An optical encoder stands on this plate behind a servo motor, in dusty, oily air. From the motor bracket's face it must fill 6 mm to the rim of a cover 62 mm square, with a 1 mm rubber gasket squeezed by 20 % between them, and fit a 17.98 mm pilot 2 long, two M3 threads 23 mm above and below the axis, and four M3 cover screws passing at 32.5 mm on the diagonals. At 5.2 it carries three M2.5 board posts on a 22 mm radius at 60, 180 and 300 degrees, and an optical head with M2.5 screws at 19 along and 12 either side, which must stop repeatably against two 2 mm pins, 8 long, at 13.5 along and 6 either side; 2,000 a year are needed.

Position matters here more than strength, as the head reads a disc centred on the shaft. The 18 mm bore locates on the bracket's pilot, and the jig that drills and reams the pin holes centres on that same bore.

A380 is die-cast, 63.5 mm across, with a 3.5 mm floor. The pins press into the full floor. Small bosses rise from it for the posts and the head's screws.

One turned recess, 71 mm across and 0.8 deep, brings the rim and all the bosses to 5.2 together, so board and head stand on one plane. It also makes the gasket's room. Outside it, narrow strips at the four corners stay at 6, and the cover lands on these, metal to metal, so that the gasket's squeeze doesn't depend on how hard the screws are tightened.

The part in CadQuery (millimetres):

```python
"""Encoder base."""

import math
import cadquery as cq

CLEAR = {2.5: 2.7, 3: 3.4, 4: 4.5}
EDGE = 0.3
STOCK = 0.5  # on the machined faces of die castings
DRAFT_IN = 3.5
ROOT_R = 0.8
DIAGONALS = (45, 135, 225, 315)
BRACKET_FLAT = 40
CORNER_R = 2.5
BOSS_R = 3.4
BASE, BASE_T, BASE_DRAFT = 63.5, 6, 4
BASE_FLOOR, BASE_MOUTH, BASE_PILOT, BASE_SCREW_R = 3.5, (55, 27), 18, 23
GASKET_GAP = 0.8
GASKET_SEAT_D = 71
COVER_SCREW_R = 32.5
HEAD_SCREW = (19, 12)
HEAD_DOWEL = (2, 8)
HEAD_DOWEL_AT = (13.5, 6)
POST_R = 22
POST_ANGLES = (60, 180, 300)


def polar(radius, angle):
    return radius * math.cos(math.radians(angle)), radius * math.sin(math.radians(angle))


def on_diagonals(radius):
    return [polar(radius, angle) for angle in DIAGONALS]


def octagon_points(across, flat):
    a, f = across / 2, flat / 2
    return [(a, -f), (a, f), (f, a), (-f, a), (-a, f), (-a, -f), (-f, -a), (f, -a)]


def octagon(across, flat, radius):
    """A square with cut corners."""
    points = octagon_points(across, flat)
    return cq.Sketch().polygon([*points, points[0]]).vertices().fillet(radius).reset()


def disc(d, z0, z1):
    return cq.Workplane("XY", origin=(0, 0, z0)).circle(d / 2).extrude(z1 - z0)


SWING = 100
BASE_SCREWS = [(0, BASE_SCREW_R), (0, -BASE_SCREW_R)]
HEAD_SCREWS = [(HEAD_SCREW[0], side * HEAD_SCREW[1]) for side in (1, -1)]
POSTS = [polar(POST_R, angle) for angle in POST_ANGLES]
HEAD_DOWELS = [(HEAD_DOWEL_AT[0], side * HEAD_DOWEL_AT[1]) for side in (1, -1)]


def encoder_base_casting():
    top = BASE_T + STOCK
    post = cq.Solid.makeCone(BOSS_R - 0.3, BOSS_R - 0.6, top - BASE_FLOOR)
    return (
        cq.Workplane("XY", origin=(0, 0, -STOCK))
        .placeSketch(octagon(BASE, BRACKET_FLAT, CORNER_R))
        .extrude(top + STOCK, taper=BASE_DRAFT)
        .copyWorkplane(cq.Workplane("XY", origin=(0, 0, top)))
        .placeSketch(octagon(*BASE_MOUTH, CORNER_R))
        .cutBlind(BASE_FLOOR - top, taper=2 * DRAFT_IN)
        .copyWorkplane(cq.Workplane("XY", origin=(0, 0, BASE_FLOOR)))
        .pushPoints(POSTS + HEAD_SCREWS)
        .eachpoint(lambda loc: post.moved(loc), combine=True)
        .faces("|Z")
        .faces("<Z[1]")
        .edges()
        .fillet(ROOT_R)
    )


base = (
    encoder_base_casting()
    .cut(disc(SWING, -1, 0))
    .cut(disc(SWING, BASE_T, BASE_T + 1))
    .cut(disc(GASKET_SEAT_D, BASE_T - GASKET_GAP, BASE_T))
    .cut(disc(BASE_PILOT, 0, BASE_FLOOR))
)
base = base.faces("<Z").edges(cq.selectors.RadiusNthSelector(-1)).chamfer(EDGE)

result = (
    base.copyWorkplane(cq.Workplane("XY", origin=(0, 0, BASE_T)))
    .pushPoints(on_diagonals(COVER_SCREW_R) + BASE_SCREWS)
    .hole(CLEAR[3])
    .pushPoints(POSTS + HEAD_SCREWS)
    .hole(2.5)
    .pushPoints(HEAD_DOWELS)
    .hole(HEAD_DOWEL[0])
)
```
